With the power off, a technician winds a 1,000 mm slide by hand from the rear of its motor: 200 turns from end to end. Design what he turns.

The motor's rear shaft is 8 mm in diameter and stands 20 mm out of the housing, which is the datum. A flat, 3.5 mm from the shaft's axis, runs from 4 mm out to the shaft's end. The axis lies 43 mm above the bench, and payloads may sweep past 30 mm above the axis.

Under power the shaft turns at 480 rpm with people nearby, so nothing may catch a sleeve. It must come off with common tools. Indoor use, 200 a year.

Two hundred turns ask for a wide grip, and the payload's path limits the radius to under 30 mm. A 48 mm drum leaves 6 mm below the payload and 19 mm above the bench. Its gripping face is 26 mm long, enough for several fingers.

A crank handle would wind faster but would swing round at 480 rpm, so the wheel is a plain drum with chamfered edges. That makes it a turned part, in 6061-T6.

The 8 mm bore is blind and 19 mm deep. Set 2 mm off the motor, the wheel takes 18 mm of shaft, and an 18 mm hub faces the housing. An M4 set screw bears on the flat 10 mm from the hub's end. Its thread ends at a radius of 12 mm; from there a 4.5 mm hole leads to the rim. The screw sits deep inside, where it cannot catch anything, and a hex key still reaches it.

CAD program (CadQuery, mm):

```python
"""Handwheel. The hub's end lies on z = 0, 2 off the motor's housing, and z points away from the motor."""

import math
import cadquery as cq

EDGE = 0.4  # broken edges
LEAD_IN = 0.5  # at bores and spigots
CLEAR = {3: 3.4, 4: 4.5, 5: 5.5, 6: 6.6}
POINT = 140  # carbide drills
SHAFT_D = 8
KNOB_BORE = 19
KNOB_HUB_D = 18
WHEEL_D, WHEEL_HUB_L, WHEEL_L, WHEEL_SCREW_Z = 48, 2, 30, 10
WHEEL_THREAD_R, KNOB_CHAMFER = 12, 1


def turned(*outline):
    """A body of revolution about z from (radius, z) corners."""
    return cq.Workplane("XZ").polyline(outline).close().revolve(360, (0, 0, 0), (0, 1, 0))


def point(d):
    return d / 2 / math.tan(math.radians(POINT / 2))


d = WHEEL_D
hub_l = WHEEL_HUB_L
length = WHEEL_L
screw_z = WHEEL_SCREW_Z

c, depth = KNOB_CHAMFER, KNOB_BORE + 1
part = turned(
    (0, length),
    (d / 2 - c, length),
    (d / 2, length - c),
    (d / 2, hub_l + c),
    (d / 2 - c, hub_l),
    (KNOB_HUB_D / 2, hub_l),
    (KNOB_HUB_D / 2, EDGE),
    (KNOB_HUB_D / 2 - EDGE, 0),
    (SHAFT_D / 2 + LEAD_IN, 0),
    (SHAFT_D / 2, LEAD_IN),
    (SHAFT_D / 2, KNOB_BORE),
    (SHAFT_D / 2 - 0.1, KNOB_BORE),
    (SHAFT_D / 2 - 0.1, depth),
    (0, depth + point(SHAFT_D - 0.2)),
)

# the set screw bears on the shaft's flat
thread = cq.Workplane("XZ", origin=(0, 0, screw_z)).circle(4 / 2).extrude(-d / 2)
clearance = cq.Workplane("XZ", origin=(0, WHEEL_THREAD_R, screw_z)).circle(CLEAR[4] / 2).extrude(-d / 2)

result = part.cut(thread).cut(clearance)
```
